In an impact sprinkler the jet throws an arm aside and this part brings it back, many thousands of times a season and always wet. It works round the arm's 8.6 mm hub, in the 20 mm between the arm's upper face and the fixed crown above, and hooks into a 1.3 mm hole in each, both 7.8 mm from the pivot. Seen from above with the arm at rest, the crown's hole lies 50 degrees clockwise of the arm's, and the arm swings 122 degrees anticlockwise; the torque should be at least 20 N mm at rest and at most 90 N mm at full swing. Yearly need: 100,000.

A soft, even torque over 122 degrees calls for many turns of thin wire. I coil 1 mm stainless 301 spring wire, which needs no coating in the wet.

At 15 mm mean diameter and about 8.25 turns the rate is 190,000 × 1⁴ / (64 × 15 × 8.25) = 24 N mm per radian. Wound 60 degrees before hooking in, it holds the arm with 25 N mm. (It is drawn wound, with the arm 70 degrees out.) At full swing it reaches 76 N mm, and the wire sees about 780 MPa in bending, which hard spring wire takes.

The coil is left-handed, so that the arm's throw winds it tighter and does not open it. It shrinks a little as it winds, and 14 mm inside leaves ample room round the 8.6 mm hub. A 2 mm pitch keeps the turns apart and fills the height.

Each end runs off at a tangent and bends along the axis into a 3 mm straight tail. The tails drop into the two holes, so no screw or clip is needed.

CAD program (CadQuery, mm):

```python
"""Arm spring."""

import math

import cadquery as cq

COIL_WIRE = 1
COIL_R = 7.5
COIL_PITCH = 2
COIL_TURNS = 8.25
COIL_BEND = 2
COIL_LEG = 3


def coil_path(r, pitch, turns, bend, leg):
    """A left-hand coil that rises from (r, 0, 0), with each end bent along the axis."""
    height = pitch * turns
    coil = cq.Wire.makeHelix(pitch, height, r, lefthand=True).Edges()[0]

    foot = cq.Vector(r, bend, -bend)
    lower_leg = cq.Edge.makeLine(foot - cq.Vector(0, 0, leg), foot)
    lower_bend = cq.Edge.makeTangentArc(foot, cq.Vector(0, 0, 1), cq.Vector(r, 0, 0))

    angle = -2 * math.pi * turns
    knee = cq.Vector(r * math.cos(angle), r * math.sin(angle), height)
    out = cq.Vector(math.sin(angle), -math.cos(angle), 0)
    head = knee + (out + cq.Vector(0, 0, 1)) * bend
    upper_bend = cq.Edge.makeTangentArc(knee, out, head)
    upper_leg = cq.Edge.makeLine(head, head + cq.Vector(0, 0, leg))

    return cq.Wire.assembleEdges([lower_leg, lower_bend, coil, upper_bend, upper_leg])


path = coil_path(COIL_R, COIL_PITCH, COIL_TURNS, COIL_BEND, COIL_LEG)
d = COIL_WIRE

result = (
    cq.Workplane("XY", origin=(COIL_R, COIL_BEND, -COIL_BEND - COIL_LEG))
    .circle(d / 2)
    .sweep(path, transition="transformed")
)
```
